The hollow column of a microscope focus mount needs a lid over its drive and wiring. Datum: the column's foot and centre line.

The rear has a recess 74 mm wide and 3.5 mm deep, open at top and bottom over the full 165 mm height. Inside it, the cavity is 60 mm wide and runs from 4 to 163 mm. Six M3 threads, 6 mm deep, lie 33.5 mm either side of centre at heights 12, 88 and 153.

A condenser stands close behind, so nothing may project past the recess, fasteners included. The lid carries no load and comes off for service. It must keep dust and fingers out. Dry laboratory; 120 a year.

With no load to carry, a flat sheet is enough. I laser-cut it from 1.5 mm 5052-H32 aluminium, deburr it and anodise it; there is nothing to bend and no tool to buy.

The thickness follows from the recess. An M3 button head is 1.65 mm high, so sheet and head together take 3.15 of the 3.5 mm, and nothing projects.

The sheet is 73.4 mm wide, which leaves 0.3 mm a side in the recess. It is 164.7 mm high, starting 0.3 mm above the foot so that it can't hold the column off its seat. It overlaps the cavity by 6.7 mm along each side. Six 3.4 mm clearance holes match the threads, and the corners have a 1 mm radius.

CAD program (build123d, mm):

```python
"""Rear cover, drawn lying flat: x = 0 is the column's centre line, y the height above its foot, and z = 0 the face on the recess's floor."""

from build123d import *

UP = (0, 0, 1)
SIDES = (-1, 1)
CLEARANCE = {2: 2.4, 3: 3.4, 4: 4.5, 5: 5.5, 6: 6.6}
COLUMN_D = 58
COLUMN_H = 165
BACK_Y = COLUMN_D / 2
RECESS_W, RECESS_Y = 74, BACK_Y - 3.5
COVER_T = 1.5
COVER_GAP = 0.3
COVER_X = 33.5
COVER_ZS = (12, 88, 153)


def rect(u0, u1, v0, v1, r=0):
    return [(u0, v0, r), (u1, v0, r), (u1, v1, r), (u0, v1, r)]


def centred(w, h, r=0, at=(0, 0)):
    return rect(at[0] - w / 2, at[0] + w / 2, at[1] - h / 2, at[1] + h / 2, r)


COVER_OUTLINE = centred(RECESS_W - 2 * COVER_GAP, COLUMN_H - COVER_GAP, 1, (0, (COLUMN_H + COVER_GAP) / 2))
COVER_HOLES = [(s * COVER_X, RECESS_Y, z) for s in SIDES for z in COVER_ZS]


def sketch(corners, plane=Plane.XY):
    with BuildSketch(plane) as shape:
        Polygon(*[corner[:2] for corner in corners], align=None)
        for u, v, *radius in corners:
            if any(radius):
                fillet(shape.vertices().sort_by_distance((u, v, 0))[0], radius[0])
    return shape.sketch


def facing(point, out):
    """A place at point whose +z looks along out."""
    return Plane(origin=point, z_dir=out).location


def mouths(points, out):
    return Locations(*[facing(point, out) for point in points])


def drill_holes(points, out, d, depth):
    with mouths(points, out):
        Hole(d / 2, depth)


with BuildPart() as cover:
    extrude(sketch(COVER_OUTLINE), COVER_T)
    drill_holes([(x, z, COVER_T) for x, y, z in COVER_HOLES], UP, CLEARANCE[3], COVER_T)

result = cover.part
```
